Each end of a vacuum bellows needs a piece that carries its foil on a flange, 600 pieces a year in all. Taking the seat in the flange as datum, the socket there is 76 mm across and 2 or 5 mm deep, around a 72 mm bore that must stay clear. Bolt heads and nuts need the first 16.5 mm free outside a 77 mm diameter, and the foil may start at up to 25 mm. The first foil ring is 0.15 mm thick, 95 mm outside and 72 mm inside; it is flat for 1 mm at its rim, where it must be joined on vacuum-tight, and its first ripple stands 0.5 mm towards this piece at a radius of 44.1 mm. The joint must be able to bear 590 N along the axis, under ultra-high vacuum, and is baked at 200 °C.

The foil is welded on, and at 0.15 mm it would melt away before a solid collar does, so the collar ends in a 0.4 mm lip, under three times the foil. A groove below it, 1 mm wide and 1.2 mm deep, keeps the heat in the lip. If all 590 N hung on the lip's edge, its 0.35 mm root would see about 120 MPa.

Inside a 1 mm land the face falls 0.8 mm over 3 mm. At the first ripple's crest that leaves a flat ring 0.13 mm of clearance.

The neck is 75.9 mm outside, a slip fit in the socket, and 17 mm long to leave the bolts their room. The collar is 3.5 mm thick. Everything is round, so I turn it from 316L hollow bar in two chuckings, with soft jaws on the 1.95 mm neck wall. Low carbon suits the welds at both ends.

The part in CadQuery (millimetres):

```python
"""End piece. The neck's end lies on z = 0, the weld lip at the top."""

import cadquery as cq

BORE_D = 72
EDGE = 0.5  # chamfer on turned rims
BREAK = 0.2  # chamfer on the mouths of holes and bores, and on the collars
CORNER_R = 0.5  # turned inside corners
SOCKET_D = 76  # in the back of each flange
NECK_D = SOCKET_D - 0.1
NECK_L = 17
COLLAR_T = 3.5
LIP_T = 0.4  # under three times the foil, so that both melt together
GROOVE_W = 1  # keeps the welding heat in the lip, and takes the chill ring
GROOVE_DEPTH = 1.2  # three times the lip's thickness
LAND = 1  # flat of the lip, and of each diaphragm at bore and rim, where they are clamped and welded
RELIEF = 0.8  # clears the ripples of the end diaphragm
RELIEF_RAMP = 3
BELLOWS_OD = 95
END_L = NECK_L + COLLAR_T

rim = BELLOWS_OD / 2
end = (
    cq.Workplane("XZ")
    .moveTo(BORE_D / 2, 0)
    .lineTo(NECK_D / 2 - EDGE, 0)
    .lineTo(NECK_D / 2, EDGE)
    .lineTo(NECK_D / 2, NECK_L - CORNER_R)
    .tangentArcPoint((CORNER_R, CORNER_R))
    .lineTo(rim - BREAK, NECK_L)
    .lineTo(rim, NECK_L + BREAK)
    .lineTo(rim, END_L - LIP_T - GROOVE_W)
    .lineTo(rim - GROOVE_DEPTH, END_L - LIP_T - GROOVE_W)
    .lineTo(rim - GROOVE_DEPTH, END_L - LIP_T)
    .lineTo(rim, END_L - LIP_T)
    .lineTo(rim, END_L)
    .lineTo(rim - LAND, END_L)
    .lineTo(rim - LAND - RELIEF_RAMP, END_L - RELIEF)
    .lineTo(BORE_D / 2, END_L - RELIEF)
    .close()
    .revolve(360, (0, 0), (0, 1))
)

result = end
```
